- Ends the bend of a robot's wrist both ways. Distances are from the bending axis, toward the elbow.
- It stands in a fork's slot, 96 mm wide. The slot's flat floor is at 108 mm, with M6 threads 11 mm above and below the middle line.
- The wrist's nose is round, with a radius of 46 mm. It must stop when its centre line is 54.3° above or below the middle line.
- At each stop it meets a bonded pad, 28 × 20 × 8 mm, centred 75 mm out along the nose.
- The wrist's round body turns within a 57 mm radius.
- 204 N m peak from the drive. The wrist bends at up to 300° a second, with 30 kg at least 142 mm out from the axis. After a run-in at full speed the stop may be renewed.
- Every gram loads the arm. 400 a year.

One block can serve both directions if it is a wedge with two sloping faces. Each face lies 46 + 8 = 54 mm from the nose's centre line at its stop, so the pad just fills the gap. The faces are 22 × 28 mm, which holds the pad.

That makes the block 77 mm tall at the slot's floor and 41 mm at its front. The front ends 81 mm from the axis, 24 mm clear of the wrist's body.

At its peak the drive pushes with 204/0.075 = 2.7 kN. The slope turns 2.2 kN of it into the floor and leaves 1.6 kN sideways. Two M6 at 10 kN hold 2 × 10 × 0.12 = 2.4 kN by friction, so two screws are enough for that push. Their heads are sunk 11 mm. I mill it from 6061 to keep it light.

A run-in at full speed hits harder. The load alone brings 0.5 × 30 × (0.142 × 5.24)² = 8.3 J, and to take that at 2.7 kN a pad would have to give about 2 × 8.3/2.7 = 6 mm of its 8. The block may then slip on its screws, so block, pads and screws are renewed after a run-in.

The model, in FreeCAD:

```python
"""J5 stop block. X runs from the bending axis toward the elbow, Y up; the middle line is at Y = 0, Z = 14."""

import math
import FreeCAD as App
import Part
from FreeCAD import Vector

J5_TRAVEL = 125
OVERRUN = 0.7  # from the end of a range until a stop's pad touches a cast face
CLEAR = {3: 3.4, 4: 4.5, 5: 5.5, 6: 6.6, 8: 9, 10: 11, 12: 13.5}
CENTRE = (0, 0)


def polar(r, angle, about=CENTRE):
    return (about[0] + r * math.cos(math.radians(angle)), about[1] + r * math.sin(math.radians(angle)))


PAD_WIDE, PAD_HIGH, PAD_THICK = 28, 20, 8
FORK_SLOT = 108
# angle and station: of the wrist's nose where it meets a pad
J5_STOP_ANGLE = 180 - J5_TRAVEL - OVERRUN
J5_STOP_STATION = 75
J5_STOP_HOLES = (22 / 2, -22 / 2)
J5_STOP_SUNK = 11
WRIST_NOSE = 46
J5_PAD_ENDS = [
    polar(WRIST_NOSE + PAD_THICK, J5_STOP_ANGLE - 90, polar(J5_STOP_STATION + side * (PAD_HIGH / 2 + 1), J5_STOP_ANGLE))
    for side in (1, -1)
]
J5_STOP_HALF = [(FORK_SLOT, J5_PAD_ENDS[0][1]), *J5_PAD_ENDS]
J5_STOP_OUTLINE = J5_STOP_HALF + [(x, -z) for x, z in reversed(J5_STOP_HALF)]
J5_STOP_FRONT = J5_PAD_ENDS[1][0]

points = [Vector(x, y, 0) for x, y in J5_STOP_OUTLINE]
outline = Part.Face(Part.makePolygon(points + points[:1]))
thick = PAD_WIDE
piece = outline.extrude(Vector(0, 0, thick))

# fixing
cuts = []
for y in J5_STOP_HOLES:
    mouth = Vector(J5_STOP_FRONT - 0.5, y, PAD_WIDE / 2)
    cuts.append(Part.makeCylinder(CLEAR[6] / 2, FORK_SLOT - J5_STOP_FRONT + 1.5, mouth, Vector(1, 0, 0)))
    cuts.append(Part.makeCylinder(11 / 2, J5_STOP_SUNK + 0.5, mouth, Vector(1, 0, 0)))
for cut in cuts:
    piece = piece.cut(cut)

result = piece.removeSplitter()
Part.show(result)
```
